A round service opening in a robot joint's housing needs a cover. Technicians open it on site, often, with nothing more than a flat blade.

z = 0 is the housing's flat outer face, with z outward, on the opening's axis.

- Seat: a recess Ø160, 4.3 mm deep, round an opening of Ø151.
- Below the seat, the opening's wall is undercut to Ø154 between z = −8.5 and −12.5.
- A ring of 2 mm closed-cell foam lies on the seat and must be squeezed by about a third.
- A motor's end cap stands close under the opening on the −x side. Over 70° there, nothing may reach below the seat.
- The cover must lie flush with the housing.
- Dust, wet cloths, 5 to 40 °C around the machine.
- 120 a year.

Flush in a 4.3 mm recess, with 2 mm foam pressed to 1.3, leaves exactly 3 mm for the plate. It is Ø159.4, so it drops in with 0.3 mm all round.

Screws would be lost on site, so the cover snaps in. A 1 mm skirt, 0.2 mm inside the opening, carries four barbs, each 10° long, that catch under the edge at z = −8.5. They stand 0.7 mm beyond the opening's wall. Bent over its 5.5 mm length, the skirt sees about 1.5 × 1 × 0.7 / 5.5² = 3.5% strain, which PA12 should take; repeated opening is still to be tested. The barbs' backs are ramps: they draw the cover onto its foam, and give way when it is prised up.

A blade can't get under a plain round plate: the gap round its rim is 0.3 mm, and a screwdriver's tip is 0.5 mm thick or more. The housing's designer is therefore asked for a notch in the rim on the +y side, 12 mm wide, cut from outside through to the recess and down to the seat at z = −4.3. The foam begins only 0.2 mm inside the plate's edge, so a blade pushed under the plate itself would dig into it at each opening. The plate therefore has a tongue as well, 11.4 mm wide and 3 mm thick like the plate, that reaches 3 mm out into the notch: a blade slides in flat through the 1.3 mm under the tongue, and lifts the cover clear of the foam. Without the notch, this cover doesn't go in.

The skirt is left open over 76° on the −x side, above the end cap. With barbs like these a mould would need moving cores, which 120 covers a year don't repay, so it is printed from nylon powder.

The part in OpenSCAD (millimetres):

```openscad
// Flat lid 40.

$fn = 360;
eps = 0.01;

POST_ANGLES = [45, 135, 225, 315];
LARGE_D = 174;  // the housing's diameter
BASE_EDGE = 5;
FLAT_LID_T = 3;
HOOK_T = 1;
HOOK_PLAY = 0.2;
BARB = 0.7;
BARB_L = 2.2;
BARB_BACK = 60;
FLAT_CATCH = 8.5;
SKIRT_ARC = 284;
LID_TONGUE = [11.4, 3];  // width, and reach from the plate's edge into the notch in the housing's rim; a blade lifts the lid by it
CHAMFER = 0.6;

// Diameter of the recess for a flat lid, and the diameter of the opening in it.
RECESS_D = LARGE_D - 2 * BASE_EDGE - 4;
HOLE_D = LARGE_D - 2 * BASE_EDGE - 13;

// The section of a plate from the axis or middle out to r, with its top at z = 0 and its upper edge chamfered.
module plate_section(r) {
    polygon([
        [0, -FLAT_LID_T],
        [r, -FLAT_LID_T],
        [r, -CHAMFER],
        [r - CHAMFER, 0],
        [0, 0]
    ]);
}

// The section of a barb on a lid's skirt. Its back bears on the edge at x = side, z = -catch, and draws the lid onto its gasket.
module hook(side, catch) {
    root = side - HOOK_PLAY - HOOK_T / 2;
    slope = cos(BARB_BACK) / sin(BARB_BACK);
    edge = -catch - 0.02;
    polygon([
        [root, edge + (side - root) * slope],
        [root, edge - BARB_L],
        [side - HOOK_PLAY - 0.1, edge - BARB_L],
        [side + BARB, edge - BARB * slope - 0.3],
        [side + BARB, edge - BARB * slope]
    ]);
}

module skirt() {
    bottom = -FLAT_CATCH - BARB_L - 0.1;
    rotate([0, 0, -SKIRT_ARC / 2])
        rotate_extrude(angle = SKIRT_ARC)
            translate([HOLE_D / 2 - HOOK_PLAY - HOOK_T, bottom])
                square([HOOK_T, -FLAT_LID_T - bottom + eps]);
}

// Built in the plane of the housing's top.
module flat_lid() {
    r = RECESS_D / 2 - 0.3;
    width = LID_TONGUE[0];
    reach = LID_TONGUE[1];

    union() {
        rotate_extrude() plate_section(r);

        // tongue
        rotate([90, 0, 90])
            linear_extrude(height = width, center = true)
                plate_section(r + reach);

        skirt();

        for (turn = POST_ANGLES)
            rotate([0, 0, turn - 5])
                rotate_extrude(angle = 10)
                    hook(HOLE_D / 2, FLAT_CATCH);
    }
}

flat_lid();
```
